- Carries the signal lamp on the roof of a mobile robot cart, so that red, amber and green are seen from the front and both sides.
- Roof: 2 mm sheet with four 4.5 mm holes on 48 × 22 mm and a 14.5 mm cable hole in their middle. Screws come from below.
- Light source: an LED stick, Ø11.9 mm and 176 mm long, upright over the cable hole, wired from below.
- Lens: a tinted shell that wraps the front. Seen from the side, with x rearward from the middle and z up from the roof, its edge runs (-30, 66), (-2, 140), (-2, 188), and forward from both ends.
- Load: a knock or a hand's pull. Indoors, 10 to 35 °C.
- One per cart, 40 carts a year.

At 40 a year a mould for a hollow tapered post doesn't pay. It is sintered from PA12 powder, which needs no draft and no supports inside, then filled and painted.

The post tapers from 76 × 44 mm at the roof to 64 × 38 mm at 196 mm height. Its walls are about 6 mm thick, so it stands a knock and has a broad edge to glue the lens to. The window follows the lens with a 0.15 mm gap and is cut through both sides and the front. Sintering holds only about ±0.3 mm, so the window's edge is sanded to fit the lens, and masked from the paint so that the glue grips the nylon.

Straight from the side, the window shows only the front third of the LED stick, and only above about 130 mm. So the stick's designer is asked for one that lights its whole length, all 176 mm, in each colour. With three colours stacked, the lower two would be hidden from the sides.

The floor is 14 mm thick, for two reasons. It guides the LED stick in a 12 mm hole, and it holds four threaded inserts in holes 10 mm deep, since screws would soon strip bare nylon. The stick's hole is reamed after sintering, and the stick is glued into it, or it would drop through the roof's 14.5 mm hole.

The inserts are M4 and 8 mm long. Their holes are 5.6 mm wide, as the usual heat-set insert needs. A 5 mm hole would be 0.6 mm too narrow, and the insert would press molten nylon into its own thread and out under the foot. In the cart's model the inserts are 5 mm wide, and their designer is asked to draw them at 5.6 mm, so that they fill their holes.

Three chevron grooves decorate each side. They leave at least 2.5 mm of wall.

The part in build123d (millimetres):

```python
"""Lamp post."""

from functools import cache, wraps
from build123d import *

def grid(us, vs):
    return [(u, v) for u in us for v in vs]


def corners(du, dv, centre=(0, 0)):
    return grid((centre[0] - du / 2, centre[0] + du / 2), (centre[1] - dv / 2, centre[1] + dv / 2))


LAMP_H = 196
LAMP_SCREWS = corners(48, 22)
WAY = {"+X": Vector(1, 0, 0), "-X": Vector(-1, 0, 0), "+Y": Vector(0, 1, 0), "-Y": Vector(0, -1, 0), "+Z": Vector(0, 0, 1), "-Z": Vector(0, 0, -1)}
CENTRE = [(0, 0)]


def across(axis, at):
    return {"X": Plane.YZ.offset(at), "Y": Plane.XZ.offset(-at), "Z": Plane.XY.offset(at)}[axis]


def boxes(w, h, at=CENTRE, r=0, turn=0):
    with BuildSketch() as s:
        with Locations(*at):
            RectangleRounded(w, h, r, rotation=turn) if r else Rectangle(w, h, rotation=turn)
    return s.sketch


def discs(d, at=CENTRE):
    with BuildSketch() as s:
        with Locations(*at):
            Circle(d / 2)
    return s.sketch


def figure(points):
    """A polygon of (u, v) or (u, v, corner radius)."""
    if sum(a[0] * b[1] - a[1] * b[0] for a, b in zip(points, [*points[1:], points[0]])) < 0:
        points = points[::-1]
    with BuildSketch() as s:
        Polygon(*[p[:2] for p in points], align=None)
        for u, v, r in (p for p in points if len(p) > 2):
            fillet(s.vertices().sort_by_distance((u, v, 0))[0], r)
    return s.sketch


def pad(axis, a, b, sketch, mode=Mode.ADD):
    extrude(across(axis, min(a, b)) * sketch, amount=abs(b - a), dir=WAY["+" + axis], mode=mode)


def pocket(axis, a, b, sketch):
    pad(axis, a, b, sketch, Mode.SUBTRACT)


def taper(axis, *sections, mode=Mode.ADD, ruled=True):
    """A loft through (place along the axis, sketch)."""
    loft([(across(axis, at) * sketch).face() for at, sketch in sections], ruled=ruled, mode=mode)


def drill(axis, a, b, d, at=CENTRE):
    pocket(axis, a, b, discs(d, at))


PIECES = {}


def listed(name, part, **facts):
    PIECES[name], part.label = facts, name
    return part


def piece(**facts):
    """Enters what a make_ function builds in the list of pieces, under the function's name."""
    def enter(make):
        folder = make.__name__[5:]
        own = facts if "bought" in facts else {"folder": folder, **facts}
        return cache(wraps(make)(lambda: listed(folder.replace("_", " ").capitalize(), make(), **own)))
    return enter


def lamp_post(inset=0):
    taper("Z", (0, boxes(76 - 2 * inset, 44 - 2 * inset, r=14 - inset)), (LAMP_H - inset, boxes(64 - 2 * inset, 38 - 2 * inset, r=14 - inset)))


def lamp_window(gap=0):
    return figure([(-45, 66 - gap), (-30 + gap, 66 - gap), (-2 + gap, 140), (-2 + gap, LAMP_H - 8 + gap), (-45, LAMP_H - 8 + gap)])


@piece(material="PA12", finish="#e4e6ea paint")
def make_lamp_post():
    with BuildPart() as p:
        lamp_post()
        taper("Z", (14, boxes(63, 31, r=8)), (LAMP_H - 6, boxes(52, 26, r=8)), mode=Mode.SUBTRACT)
        pocket("Y", -30, 30, lamp_window(0.15))
        for k in range(3):  # chevrons
            low, high = 22 - 7 * k, 120 - 24 * k
            for y in (-30, 18):
                pocket("Y", y, y + 12, figure([(-30, low + 22 - 4 * k), (8, high), (40, high - 4), (40, high - 10), (11, high - 6), (-30, low + 16 - 4 * k)]))
        drill("Z", 0, 14, 12)
        drill("Z", 0, 10, 5.6, LAMP_SCREWS)  # for M4 heat-set inserts
    return p.part


result = make_lamp_post()
```
